- At the nose of a drone, a pull-out power key slides between two of these parts. Each also keeps the edges of two frame plates from spreading.
- Datum: the front face of the wall between the plates, at mid-height.
- The plates are 1.21 mm thick, their inner faces 19 mm apart. Their edges slant slightly, and stand 8.1 to 8.8 mm ahead of the datum here.
- The wall has a 1.7 mm pilot hole, 6 mm deep, on the datum.
- The key's handle is 40 mm wide. The two pilot holes are 48 mm apart, with the handle midway.
- Above, a cover's seal ends 1.1 mm behind the datum; below, a shell ends 2.5 mm behind it.
- Load: a sideways push from a hand on the key, and knocks at the nose.
- Sun and spray; 200 a year.

A hook that bends at its corners should have its layers running round them. I print it solid in ASA, lying on its side, so the jaws bend along the layers.

Seen from the side it is an E. Two outer legs, 1.5 mm thick, lie over the plates with 0.3 mm of play, so they limit spreading but don't clamp. They start at the wall's face and stay clear of the cover's seal. The front, also 1.5 mm thick, passes about 0.5 mm ahead of the plate edges at the closest point.

The middle leg is 8 mm high and rests on the wall. A 2.2 x 9.5 mm tapping screw sits in a 4.6 mm counterbore, passes 4.5 mm of plastic and enters the wall by 5 mm.

The clip is 7 mm wide. Its inner side is 24 - 3.5 = 20.5 mm from the middle, which leaves the key's handle 0.5 mm on each side.

The model, in OpenSCAD:

```openscad
// Nose clip. Hooks over the edges of both plates, and guides the power key.
//
// X points forward and Z up. The datum on the wall's face is at X = 95, Y = Z = 0.

$fn = 96;

SIDES = [1, -1];
M2_CLEAR = 2.4;
ARM_AF = 19;
PLATE_T = 1.21;
BAND_GAP = 0.3;
NOSE_BAND_X = 95;
CLIP_W = 7;
CLIP_X = 105.8;
CLIP_LEG = 1.5;
CLIP_SEAT = 99.5;

jaw = ARM_AF / 2 + PLATE_T + BAND_GAP;

module profile() {
    difference() {
        translate([NOSE_BAND_X, -(jaw + CLIP_LEG)])
            square([CLIP_X - NOSE_BAND_X, 2 * (jaw + CLIP_LEG)]);
        for (s = SIDES)
            translate([CLIP_X - CLIP_LEG - 6, s * (jaw + 4) / 2])
                square([12, jaw - 4], center = true);
    }
}

module clip() {
    difference() {
        rotate([90, 0, 0])
            linear_extrude(CLIP_W, center = true)
                profile();
        translate([CLIP_SEAT, 0, 0])
            rotate([0, 90, 0]) {
                cylinder(h = 12, r = M2_CLEAR / 2, center = true);
                cylinder(h = 8, r = 2.3);
            }
    }
}

clip();
```
